This is the small half of a servo's first compound gear. It spins on a fixed steel pin of 5.97 mm, up to 1,500 rpm, and passes 0.74 N·m at stall in either direction.

From its lower end, in millimetres: the large wheel that drives it fills 0 to 2.5 and has a toothed bore, 9.5 across the gaps and 8.6 across the tips, shaped to the pinion's own teeth. The gear that it drives lies at 3.1 to 6.1, on an axis 20 away, with 62 teeth, module 0.5, 20° and a shift of -0.4. Thin steel shims run against both ends; the upper one's face is at 6.6. Grease is put in once. Wheel and pinion are bonded, and the bore must not shrink in the process. 800 a year.

At 20 mm centres and module 0.5 the two gears share 80 teeth, so this one has 18. Shifted by +0.4, its root circle is 8.15 mm, which leaves a rim of 1.1 mm round the 6 mm bore.

The teeth see about 0.74 / 0.0045 = 164 N on a small module and the bore runs on a hard pin, so it is 16MnCr5, hobbed and case hardened. The tips are shortened to 0.9 of the module, so that they don't harden through and turn brittle.

One hobbing pass makes the whole length of 6.5 mm. The lower 2.5 mm is then turned down to 9.45 mm and fits the wheel's toothed bore. There the teeth take the torque and the compound only fills the play, so nothing squeezes the thin rim. The full teeth are 4 mm long and overlap the mating gear at both ends. The bore has 0.3 mm chamfers.

The model, in CadQuery:

```python
"""Pinion 1."""

import math
import cadquery as cq

LEAD_IN = 0.3
SHORT_TIP = 0.9
MODULE = 0.5
TEETH = 18
SHIFT = 0.4
FACE = 4
THINNED = 0.04
PRESSURE_ANGLE = 20
COUPLING_MAJOR = 9.5
COUPLING_LENGTH = 2.5
GLUE_GAP = 0.05
MIDDLE_PIN_D = 6

TIP_DIAMETER = MODULE * (TEETH + 2 * SHORT_TIP + 2 * SHIFT)
ROOT_DIAMETER = MODULE * (TEETH - 2.5 + 2 * SHIFT)


def polar(radius, degrees):
    return radius * math.cos(math.radians(degrees)), radius * math.sin(math.radians(degrees))


def teeth():
    """The outline of involute teeth, one of them centred on +x."""
    angle = math.radians(PRESSURE_ANGLE)
    base = MODULE * TEETH / 2 * math.cos(angle)
    tip, root = TIP_DIAMETER / 2, ROOT_DIAMETER / 2
    at_base = (math.pi / 2 + 2 * SHIFT * math.tan(angle) - THINNED / MODULE) / TEETH + math.tan(angle) - angle
    radii = [base + (tip - base) * k / 4 for k in range(5)]
    rolls = [math.acos(min(1, base / r)) for r in radii]
    flank = [(r, math.degrees(at_base - math.tan(roll) + roll)) for r, roll in zip(radii, rolls)]
    pitch, at_foot, at_tip = 360 / TEETH, flank[0][1], flank[-1][1]
    outline = cq.Workplane("XY").moveTo(*polar(root, -at_foot))
    for middle in (k * pitch for k in range(TEETH)):
        outline = (
            outline
            .lineTo(*polar(base, middle - at_foot))
            .spline([polar(r, middle - half) for r, half in flank[1:]], includeCurrent=True)
            .threePointArc(polar(tip, middle), polar(tip, middle + at_tip))
            .spline([polar(r, middle + half) for r, half in flank[-2::-1]], includeCurrent=True)
            .lineTo(*polar(root, middle + at_foot))
            .threePointArc(polar(root, middle + pitch / 2), polar(root, middle + pitch - at_foot))
        )
    return outline.close()


def pinion_teeth():
    """The coupling from z = 0, and the full teeth above it."""
    around = (
        cq.Workplane("XY")
        .circle(TIP_DIAMETER)
        .circle((COUPLING_MAJOR - GLUE_GAP) / 2)
        .extrude(COUPLING_LENGTH)
    )
    return teeth().extrude(COUPLING_LENGTH + FACE).cut(around)


result = (
    pinion_teeth()
    .faces(">Z")
    .workplane(origin=(0, 0, 0))
    .hole(MIDDLE_PIN_D)
    .edges("%CIRCLE")
    .edges(cq.selectors.RadiusNthSelector(0))
    .chamfer(LEAD_IN)
)
```
